- A blue trim ring at the wrist of a desk robot, between white forearm and grey hand. One shape for both arms, 200 a year.
- Datum: the forearm's flat end, 32.4 mm across. The hand's face lies 4.5 mm beyond it.
- The hand's peg passes through the middle: 14 mm across with a flat 1.5 mm deep. A screw through the forearm's wall into the peg, 6 mm from the datum, holds the hand; the peg's end touches nothing. The hand must come off again, and the ring stays on the forearm.
- No load beyond handling; indoors.

The ring is 4.3 mm high in a 4.5 mm gap. That leaves 0.2 mm to the hand, so the screw in the peg sets the hand's place and the hand doesn't press on the ring. At 32.8 mm it stands 0.2 mm proud of the forearm all round, which hides a small error of position.

The bore follows the peg, flat included, with 0.2 mm a side. It has a lead-in at the face that is glued to the forearm. The outer edge toward the hand is rounded by 1.8 mm.

It is printed in blue PLA, lying on the glued face, so neither the rounded edge nor the bore needs support.

The model, in OpenSCAD:

```openscad
// Cuff.

$fn = 96;

FIT = 0.2;  // a side, where pieces are pushed or glued together
LEAD_IN = 0.5;
FOREARM_PROFILE = [[15, 3.6], [16.1, 14], [16.2, 27.5]];  // radius, z
CUFF_D = 32.8;
CUFF_END = 32;
PEG_D = 14;
KEY_FLAT = 1.5;

eps = 0.01;

room = CUFF_END - FOREARM_PROFILE[len(FOREARM_PROFILE) - 1][1];
edge = 1.8;
high = room - FIT;

// A disc up from z = 0 with its upper rim rounded.
module rounded_disc(d, h, radius) {
    rotate_extrude()
        polygon(concat(
            [[0, 0], [d / 2, 0]],
            [for (a = [0 : 5 : 90])
                [d / 2 - radius + radius * cos(a), h - radius + radius * sin(a)]],
            [[0, h]]
        ));
}

// The socket for a keyed peg, open at both ends, with a flat toward -x.
module keyed_socket(d, length, grow) {
    r = d / 2 + grow;
    intersection() {
        rotate_extrude()
            polygon([
                [0, -eps], [r + LEAD_IN, -eps], [r + LEAD_IN, 0],
                [r, LEAD_IN], [r, length + eps], [0, length + eps]
            ]);
        translate([KEY_FLAT - r, -2 * r, -1])
            cube([3 * r, 4 * r, length + 2]);
    }
}

difference() {
    rounded_disc(CUFF_D, high, edge);
    keyed_socket(PEG_D, high, FIT);
}
```
